A fixed axle carries the upper arm of a desktop robot at its shoulder, and the same piece serves again at the elbow, so 100 are needed a year. It sits in a Ø31.2 recess in a printed link, which offers up to eight holes for M3 screws on a 25 mm circle and one for an M5 bolt in the centre. Measured from the recess's floor, two 20 × 32 × 7 mm ball bearings lie at 6 to 13 and 24.5 to 31.5 mm, with a spacer between their inner rings (Ø23.8 outside); a cap and nut on the M5 bolt clamp them from the free end. A gear on the arm pushes with up to 350 N square to the axis, 11 mm from the floor, and its mesh must be adjustable by a tenth of a millimetre.

The bearings fix the journal at Ø20, and strength is no question: 350 N × 6 mm over a section modulus of 780 mm³ is under 3 MPa. Aluminium 6061 is enough and turns quickly. Both seats are cut in one chucking, so that they are true to each other.

The flange is Ø31 × 5 mm. In its Ø31.2 recess it can shift 0.1 mm each way before the screws are tightened, which sets the mesh. Eight M3 threads go into it from the link's side; a link that has fewer holes simply uses fewer.

A step of Ø23.5, 1 mm high, holds the first bearing by its inner ring only. The journal ends at 31.2 mm, 0.3 mm short of the outer bearing's face. The cap therefore presses on the bearings and not on the axle, and the M5 bolt through the Ø5.5 bore clamps rings, spacer and flange to the link in one stack.

The part in build123d (millimetres):

```python
"""Axle."""

from math import cos, radians, sin
from build123d import *

LEAD, EDGE = 0.4, 0.3  # lead-in chamfer, broken edge
M5_CLEAR = 5.5
B6804 = (20, 32, 7, 23.8)
AXLE_FLANGE_D, AXLE_FLANGE_T, AXLE_SCREWS_D = 31, 5, 25
AXLE_BEARINGS = (6, 24.5)
AXLE_END = AXLE_BEARINGS[1] + B6804[2]
AXLE_SHORT = 0.3
Z = Vector(0, 0, 1)
O = [(0, 0, 0)]
FOOT = (Align.CENTER, Align.CENTER, Align.MIN)
CUT = Mode.SUBTRACT


def polar(r, angle):
    return r * cos(radians(angle)), r * sin(radians(angle))


def circle_of(r, count, start=0):
    return [polar(r, start + 360 * k / count) for k in range(count)]


def at_z(z, points):
    return [(a, b, z) for a, b in points]


def seats(points, way):
    return [Plane(Vector(p), z_dir=way).location for p in points]


def outline(points, rounds=0):
    with BuildSketch() as sketch:
        area = sum(a[0] * b[1] - a[1] * b[0] for a, b in zip(points, points[1:] + points[:1]))
        Polygon(*(points if area > 0 else points[::-1]), align=None)
        if rounds:
            fillet(sketch.vertices(), rounds)
    return sketch.sketch


def post(points, way, d, length, mode=Mode.ADD):
    with Locations(*seats(points, way)):
        Cylinder(d / 2, length, align=FOOT, mode=mode)


def hole(points, way, d, depth, lead=0):
    post(points, way, d, depth, CUT)
    if lead:
        with Locations(*seats(points, way)):
            Cone(d / 2 + lead, d / 2, lead, align=FOOT, mode=CUT)


def turned(profile, at=(0, 0, 0), way=Z, mode=Mode.ADD):
    """Revolves a profile of (radius, height) points, or a sketch of them, about an axis."""
    sketch = outline(profile) if isinstance(profile, list) else profile
    revolve(seats([at], way)[0] * (Plane.XZ * sketch), Axis(at, way), mode=mode)


AXLE_SCREWS = circle_of(AXLE_SCREWS_D / 2, 8)


def axle_profile():
    """From the free end back to the flange's seat."""
    r, R, end = B6804[0] / 2, AXLE_FLANGE_D / 2, AXLE_END - AXLE_SHORT
    step = (B6804[3] - 0.3) / 2
    return [(r - LEAD, end), (r, end - LEAD), (r, AXLE_BEARINGS[0]), (step, AXLE_BEARINGS[0]), (step, AXLE_FLANGE_T), (R - EDGE, AXLE_FLANGE_T), (R, AXLE_FLANGE_T - EDGE), (R, 0)]


with BuildPart() as part:
    turned([(0, AXLE_END - AXLE_SHORT), *axle_profile(), (0, 0)])
    hole(O, Z, M5_CLEAR, AXLE_END)
    hole(at_z(0, AXLE_SCREWS), Z, 3, AXLE_BEARINGS[0])

result = part.part
```
